A battery-powered pool robot is too light under water to stay firmly on its wheels. Two equal weights, low in its body, put that right. Please design the weight.

Each must have at least 350 g of mass. It lies on a flat plastic floor in a closed room 31 × 141 mm at the floor, narrowing 1° per side, and 12.4 mm high. A plastic post, 8 mm across at its foot, rises through the full height in the middle of the room and carries the fixing of the room's lid. The lid is sealed, so the weight is dry, though damp air may be shut in at assembly. It must not rattle or cut the plastic. It bears no load but its own.

The yearly need is 100,000, and the cost should be close to that of the raw material.

The room holds 31 × 141 × 12.4 mm = 54 cm³, so 350 g asks for at least 6.5 g/cm³. Concrete is far too light, and lead doesn't belong in a pool. Steel does it at the lowest price.

Bright-drawn flat bar of 30 × 12 mm, tolerance h11, is sawn to 140 mm, so four of the six faces need no work. Hot-rolled bar is cheaper but won't do: it may be 12.5 mm thick and 30.75 mm wide, while the room is 12.4 mm high and only 30.6 mm wide at the top, so it could hold the lid off its seal. Bright bar is never over its nominal size. With its hole the piece weighs 49.6 cm³ × 7.85 = 390 g. It leaves 0.5 mm on every side at the foot, 0.3 mm at the top, and 0.4 mm in height for a bed of sealant, which stops the rattle.

One 9 mm hole in the middle clears the post by 0.5 mm all round. The piece is the same either way up and either way round, so it can't be fitted wrongly.

Tumbling takes off the saw's burrs, which would cut the plastic. A zinc coat is enough against the damp air shut in with it.

The part in FreeCAD (millimetres):

```python
"""Ballast."""

import FreeCAD as App
import Part
from FreeCAD import Vector

BALLAST = (30, 140, 12)
BALLAST_HOLE = 9

bar = Part.makeBox(*BALLAST, Vector(-BALLAST[0] / 2, -BALLAST[1] / 2, 0))
hole = Part.makeCylinder(BALLAST_HOLE / 2, BALLAST[2])

result = bar.cut(hole)
Part.show(result)
```
